Background: a screw drive in a robot's palm has two thrust bearings in an aluminium barrel. Something must close them in from the motor's end.

Depths run from a step in the barrel toward the motor.

- The step is a flat ring, 8.2 to 9.0 mm across. The bearings and a shim, 4 mm bore and 8 mm outside, end 0.01 to 0.05 mm inside it. That end play must survive tightening.
- The barrel is 9.0 mm in bore to depth 0.8, then threaded 9.5 x 0.5 to depth 4.07.
- The motor's mount begins at depth 4.27.
- A coupler of 4.6 mm turns on the axis from depth 0.57 onward.
- Axial load: 160 N at the peak.
- It must not work loose, and must come out with a simple blade.
- 500 a year.

The end play decides the shape. If the part were tightened on the bearings, the fitter's hand would set their load. So it is a threaded ring whose flat face is tightened on the barrel's step. That locks the thread, and the shim alone sets the play. So short a ring hardly springs, and a little settling would slacken it, so its thread also gets a drop of low-strength threadlocker, which the blade can still break.

The first 1.6 mm is a plain nose of 8.85 mm. It passes the unthreaded 9.0 mm bore and lands on the step, while the face inside it backs the shim. The remaining 2.4 mm carries the 9.5 x 0.5 thread. At 160 N its shear in the aluminium is about 3 MPa.

The bore is 5 mm: 0.2 mm clear of the coupler all round, yet well under the shim's 8 mm. At 4 mm long the ring stops short of the motor mount. It is turned from 303 stainless, and a slot of 1.6 x 0.8 mm is milled across the outer face for the blade.

CAD program (FreeCAD, mm):

```python
"""Bearing ring. The face that lands on the barrel's step lies at z = -37.73, and depth runs from there toward -z."""

import FreeCAD as App
import Part
from FreeCAD import Vector

RUN = 0.03
BREAK = 0.3
COLLAR_L = 1.5
THRUST_Z = -29
THRUST_W = 3.5
SHIM_T = 0.2
RING_THREAD = 9.5
RING_L = 4
RING_NOSE_D = 8.85
RING_NOSE = 1.6
RING_BORE = 5
DRIVER_SLOT = (1.6, 0.8)
COLLAR_Z = THRUST_Z - THRUST_W
HEAD_Z = COLLAR_Z - COLLAR_L - THRUST_W
RING_Z = HEAD_Z - SHIM_T - RUN


def turned(*points):
    outline = [Vector(x, 0, z) for x, z in points]
    profile = Part.Face(Part.makePolygon(outline + outline[:1]))
    return profile.revolve(Vector(0, 0, 0), Vector(0, 0, 1), 360)


def driver_slot(z):
    """Across the lower face of a nut or ring."""
    width, depth = DRIVER_SLOT
    return Part.makeBox(width, 12, depth + 1, Vector(-width / 2, -6, z - 1))


r, nose, end = RING_THREAD / 2, RING_NOSE_D / 2, RING_Z - RING_L
ring = turned((RING_BORE / 2, RING_Z), (nose, RING_Z), (nose, RING_Z - RING_NOSE), (r, RING_Z - RING_NOSE - BREAK), (r, end), (RING_BORE / 2, end))
ring = ring.cut(driver_slot(end))

result = ring
Part.show(result)
```
